The upper step at the side of a ride-on machine, one on each side. Datum: top of the joist that carries it, on the joist's middle line, 13 mm outboard of the platform's edge; x outward, y forward.

- Joist: 30 mm square, ending at x = 235, with M6 threads at x = 40 and 180. Its end must be covered, since shins pass it.
- A 25 mm square strut comes up from the step below, centred at x = 100, with its rear face at y = 65. It is joined to this part.
- A 28 mm handrail stands on the tread at x = 230, y = -38.
- Room for a boot: at least 220 by 110 mm.
- 900 N anywhere, also on the rear edge. Wet and muddy.
- 200 a year, one part for both sides.

I fold it from 3 mm S355 sheet: 251 mm long, 130 mm wide, with a lip down on the three free edges. The fourth edge starts 17 mm from the platform. Inboard of the handrail 212 mm of the tread is clear, 8 short of the boot's 220; the gap makes it 229, and the platform beyond is level with the tread, but for 1 mm of grit.

The lips do three jobs. They stiffen the edges, the front one gives the strut a flat face to be welded to, and the outer one hides the joist. They are 34 mm deep, which is sheet plus joist and 1 mm more. Where two bends meet, the blank is cut back so the corners don't tear.

The worst step is on the rear edge, 50 mm beyond the joist. With a boot at mid-length and the lip spreading its 900 N along the tread, the flat sheet sees about 120 MPa. At the inner end, a boot 110 mm wide stands 70 mm off the middle, and the corner sees up to 1 + 6 × 70 / 251 = 2.7 times that, about 320 MPa. S355 yields at 355 MPa, so it holds, but with little to spare.

Two 6.6 mm holes on the middle line take the screws. The part is the same fore and aft, so it can be turned round for the other side.

On smooth sheet a wet or muddy boot can slip, so the top gets an anti-slip top coat with grit of about 1 mm, over the whole flat of 245 by 118 mm except a 14 mm circle at each screw hole, where grit would crush under the head and let the screw work loose. It goes on after the strut and the handrail are welded. Slots would weaken the sheet where it has little to spare.

The model, in OpenSCAD:

```openscad
// Upper tread. x counts from the machine's middle, 750 mm inboard of the brief's datum; z = 0 is the tread's top, 3 mm above the joist.

$fn = 96;

TREAD_T = 3;
TREAD_X = [754, 1005];
UPPER_TREAD_Y = [185, 315];
TREAD_SCREWS_X = [790, 930];

span = UPPER_TREAD_Y;
deep = 34;
screws_y = [0];

half = (span[1] - span[0]) / 2 - 2 * TREAD_T;
x0 = TREAD_X[0];
x1 = TREAD_X[1] - 2 * TREAD_T;
r = 3;
eps = 0.01;

function polar(radius, degrees, centre = [0, 0]) =
    centre + radius * [cos(degrees), sin(degrees)];

// Section of a sheet that runs flat from the origin, then folds down into a flange.
module folded(flat) {
    hinge = [flat, -2 * TREAD_T];
    step = 360 / $fn;
    polygon(concat(
        [[0, -TREAD_T], [0, 0]],
        [for (a = [90 : -step : 0]) polar(2 * TREAD_T, a, hinge)],
        [[flat + 2 * TREAD_T, -deep], [flat + TREAD_T, -deep]],
        [for (a = [0 : step : 90]) polar(TREAD_T, a, hinge)]
    ));
}

difference() {
    union() {
        // top with the two side flanges
        translate([x0, 0, 0])
            rotate([90, 0, 90])
                linear_extrude(x1 - r - x0) {
                    folded(half);
                    mirror([1, 0]) folded(half);
                }

        // top with the end flange, relieved where two bends meet
        translate([x0, 0, 0])
            rotate([90, 0, 0])
                linear_extrude(2 * (half - r), center = true)
                    folded(x1 - x0);
    }

    for (x = TREAD_SCREWS_X, y = screws_y)
        translate([x, y, -TREAD_T - eps])
            cylinder(d = 6.6, h = TREAD_T + 2 * eps);
}
```
